Needed: 40,000 covers a year for the drive wheels of a garden robot. The cover is the wheel's visible face, keeps the outer tyre's lip in place and comes on without tools.

- Datum: the end face of the wheel's rim; depths run into the wheel.
- The tyre's lip lies flush with the datum, between radii of 94.2 and 95.7 mm. Outside it a rubber collar, 95.7 mm in inner radius, stands 2 mm proud.
- A web between depths of 14.5 and 18 mm has three windows at 93, 213 and 333 degrees. Each is 13 mm wide, from a radius of 87.9 to 91.6 mm. Beside each window both faces of the web are flat out to a radius of 92.45 mm; the rim's bore is at least 92.7 mm in radius.
- A glued centre cap is 40 mm across and 1.9 mm thick, with a 15.8 mm spigot 3 mm long.
- A screw head in the middle reaches up to a depth of 10.5 mm.
- Sun, rain, wet grass and knocks. The mould should need no slides.

ASA keeps its colour in the sun, so the cover needs no paint. It is moulded as a disc 191 mm across and 4 mm thick, which drops inside the rubber collar with 0.2 mm to spare and covers the tyre's lip, but for some 19 mm at each of the three notches over its hooks.

Three hooks reach through the web and catch 0.1 mm behind it, by about 0.8 mm. They are some 2.5 mm thick and 18 mm long to the catch. Snapping in strains them by 1.5 × 2.5 × 0.8 / 18² = 0.9 percent, which ASA takes.

A barb is an undercut. The rim is therefore notched above each hook, so that the mould's steel reaches down to the barb and no slide is needed. The hooks widen toward their roots, where that steel shuts along them.

Five forked spokes stand between fields sunk by 2 mm; the disc stays closed there. The centre recess takes the cap. A flat on the rim keeps the gate's stub off the rubber.

The part in CadQuery (millimetres):

```python
"""Wheel disc.

z = 0 is the end face of the wheel's rim, and z points out of the wheel, so depths are negative.
WEB_Z alone is counted from the rim's inner end.
"""

import math
import cadquery as cq

RIM_R = 96
RIM_WIDTH = 50
WEB_Z = 32
SPOKES, HOOKS, DISC_TURN = 5, 3, 93
HOOK_R, HOOK_W, BARB, HOOK_CATCH = 91.5, 12, 1, WEB_Z - 0.1 - RIM_WIDTH
DISC_T, CAP_D, CAP_SPIGOT = 4, 40, 16
DISC_GATE_R = RIM_R - 1.1  # a flat on the rim keeps the gate's vestige off the tyre
SHUT_OFF = 3.2  # lean of the edges at which a mould's halves shut on each other


def tan(degrees):
    return math.tan(math.radians(degrees))


def outline(corners, inset=0.0, z=0.0):
    """A closed wire through corners (x, y, radius), moved inward by inset."""
    points = [cq.Vector(c[0], c[1], z) for c in corners]
    sense = math.copysign(1, sum(a.x * b.y - a.y * b.x for a, b in zip(points, points[1:] + points[:1])))
    bends = []
    for k, corner in enumerate(corners):
        u = (points[k] - points[k - 1]).normalized()
        v = (points[(k + 1) % len(points)] - points[k]).normalized()
        turn = math.atan2(u.cross(v).z, u.dot(v))
        lead = math.tan(abs(turn) / 2)
        radius = corner[2] if len(corner) > 2 else 0
        apex = points[k] + cq.Vector(-u.y - v.y, u.x + v.x, 0) * (sense * inset / (1 + u.dot(v)))
        radius = radius and max(radius - inset * sense * math.copysign(1, turn), 0.5)
        crown = apex + (v - u).normalized() * (radius * (math.hypot(1, lead) - 1)) if radius else None
        bends.append((apex - u * (radius * lead), crown, apex + v * (radius * lead)))
    edges = []
    for (start, crown, end), following in zip(bends, bends[1:] + bends[:1]):
        if crown is not None:
            edges.append(cq.Edge.makeThreePointArc(start, crown, end))
        edges.append(cq.Edge.makeLine(end, following[0]))
    return cq.Wire.assembleEdges(edges)


def prism(corners, *levels):
    """A body through an outline at several levels, each (z, inset)."""
    return cq.Workplane(obj=cq.Solid.makeLoft([outline(corners, inset, z) for z, inset in levels], True))


def drafted(corners, root, tip, draft=1.0, inset=0.0):
    """An outline that narrows from the height root to the height tip."""
    return prism(corners, (root, inset), (tip, inset + abs(tip - root) * tan(draft)))


def around(body, count, start=0.0):
    shape = body.val()
    return cq.Workplane("XY").newObject(
        [shape.rotate(cq.Vector(0, 0, 0), cq.Vector(0, 0, 1), start + 360 * k / count) for k in range(count)]
    )


def hook_plan(inside, outside, width):
    return [(inside, -width / 2), (outside, -width / 2), (outside, width / 2), (inside, width / 2)]


def hook_window():
    """Over each hook's barb the rim is notched, for the mould's steel."""
    return prism(hook_plan(HOOK_R - 0.4, RIM_R + 3, 19), (HOOK_CATCH, 0.4), (DISC_T + 1, 0))


def hook_flanks():
    """A hook widens toward its root; the steel over its barb shuts along that lean."""
    half = HOOK_W / 2 - 0.15
    right = [
        (half - 0.85, HOOK_CATCH - 4),
        (half, HOOK_CATCH - 1),
        (half + (2 - HOOK_CATCH) * tan(SHUT_OFF), 1),
    ]
    left = [(-y, z) for y, z in reversed(right)]
    return cq.Workplane("YZ").polyline(right + left).close().extrude(RIM_R + 5, both=True)


def make_wheel_disc():
    gap = [(29, 0, 3), (48, -11.5, 8), (83, -36, 3), (92, 0, 85), (83, 36, 3), (48, 11.5, 8)]
    fork = [(36, 0, 4), (47, -9, 8), (89, -11.5, 3), (89, 11.5, 3), (47, 9, 8)]
    disc = (
        cq.Workplane("XZ")
        .polyline([
            (CAP_SPIGOT / 2, 0),
            (RIM_R - 0.5, 0),
            (RIM_R - 0.7, DISC_T),
            (CAP_D / 2 + 2.8, DISC_T),
            (CAP_D / 2 + 1.8, DISC_T + 0.8),
            (CAP_D / 2 + 0.2, DISC_T + 0.8),
            (CAP_D / 2 + 0.1, DISC_T - 1.5),
            (CAP_SPIGOT / 2, DISC_T - 1.5),
        ])
        .close()
        .revolve(360, (0, 0, 0), (0, 1, 0))
        .edges("%CIRCLE")
        .edges(cq.selectors.RadiusNthSelector(-2))
        .fillet(1.8)
    )
    # Five forked spokes stand between the sunk fields.
    sunk = (DISC_T - 2, 2.2), (DISC_T + 0.1, 0)
    disc = disc.cut(around(prism(gap, *sunk), SPOKES, DISC_TURN + 180 / SPOKES))
    disc = disc.cut(around(prism(fork, *sunk), SPOKES, DISC_TURN))
    leg = prism(
        hook_plan(HOOK_R - 2.6, HOOK_R + BARB, HOOK_W + 4),
        (HOOK_CATCH - 4, 1), (HOOK_CATCH - 1, 0.15), (1, -0.15),
    )
    disc = disc.union(around(leg.intersect(hook_flanks()), HOOKS, DISC_TURN))
    disc = disc.cut(around(hook_window(), HOOKS, DISC_TURN))
    return disc.cut(drafted(hook_plan(-RIM_R - 2, -DISC_GATE_R, 30), 0, DISC_T, -2))


result = make_wheel_disc()
```
